Heat from a vacuum pump's motor and bearings, up to 100 W, has to leave by water at 0.2 to 1 L/min and up to 7 bar. The water line lies flat in the joint between two aluminium housings, bedded in one of them. There it must stay between 40 mm radius, where a seal's spigot ends, and 60 mm, where the screw pockets begin. Both ends leave radially, 23° apart, and finish 88 mm from the pump's axis. Compression unions for 8 mm tube sit on the last 15 mm of each end, which must be straight and round. Each pump takes one, so 1,000 are made a year.

Copper conducts well, stands tap water and bends soft, so one unbroken tube does the job with no joint inside the pump. The unions fix its outside at 8 mm. A 1 mm wall leaves a 6 mm bore and sees only 0.7 × 3 / 1 = 2.1 MPa. At 0.2 L/min the water warms by 7 K.

The ring is made of six straight runs and seven bends, all in one plane and on one 16 mm radius. One bending tool therefore makes the whole loop, but two tube diameters is a tight radius. The outside of each bend stretches by 4 / 16 = 25 %, which soft copper stands, at about 40 % before it breaks. The tool needs a former grooved to fit the tube, so that it doesn't flatten. A true circle would need a second radius for the exits.

With its corners set out on 56 mm radius, the tube stays between 45.4 and 57.9 mm from the axis, clear of spigot and screw pockets. About 22 mm of each end is straight, enough for the union.

The model, in FreeCAD:

```python
"""Cooling loop."""

from math import cos, radians, sin, tan
import FreeCAD as App
import Part
from FreeCAD import Vector

TUBE_D, TUBE_WALL, TUBE_END = 8, 1, 88
WATER_ANGLE = -52.5
WATER_SPREAD = 11.5
LOOP_R = 56
LOOP_SIDES = 6
BEND_R = 16
LOOP_STEP = (360 - 2 * WATER_SPREAD) / LOOP_SIDES
WATER_ANGLES = (WATER_ANGLE + WATER_SPREAD, WATER_ANGLE - WATER_SPREAD)


def polar(r, angle, z=0):
    return Vector(r * cos(radians(angle)), r * sin(radians(angle)), z)


def loop_path():
    """Centre line of the cooling tube: in along one leg, round the back, out along the other."""
    corners = [polar(LOOP_R, WATER_ANGLES[0] + i * LOOP_STEP) for i in range(LOOP_SIDES + 1)]
    points = [polar(TUBE_END, WATER_ANGLES[0]), *corners, polar(TUBE_END, WATER_ANGLES[1])]
    edges = []
    last = points[0]
    for before, corner, after in zip(points, points[1:], points[2:]):
        u = (before - corner).normalize()
        v = (after - corner).normalize()
        half = u.getAngle(v) / 2
        setback = BEND_R / tan(half)
        start = corner + u * setback
        end = corner + v * setback
        middle = corner + (u + v).normalize() * (BEND_R / sin(half) - BEND_R)
        edges.append(Part.LineSegment(last, start).toShape())
        edges.append(Part.Arc(start, middle, end).toShape())
        last = end
    edges.append(Part.LineSegment(last, points[-1]).toShape())
    return Part.Wire(edges)


def sweep_circle(path, radius):
    profile = Part.Circle(polar(TUBE_END, WATER_ANGLES[0]), polar(1, WATER_ANGLES[0]), radius)
    return path.makePipeShell([Part.Wire([profile.toShape()])], True, False)


path = loop_path()
loop = sweep_circle(path, TUBE_D / 2).cut(sweep_circle(path, TUBE_D / 2 - TUBE_WALL))

result = loop
Part.show(result)
```
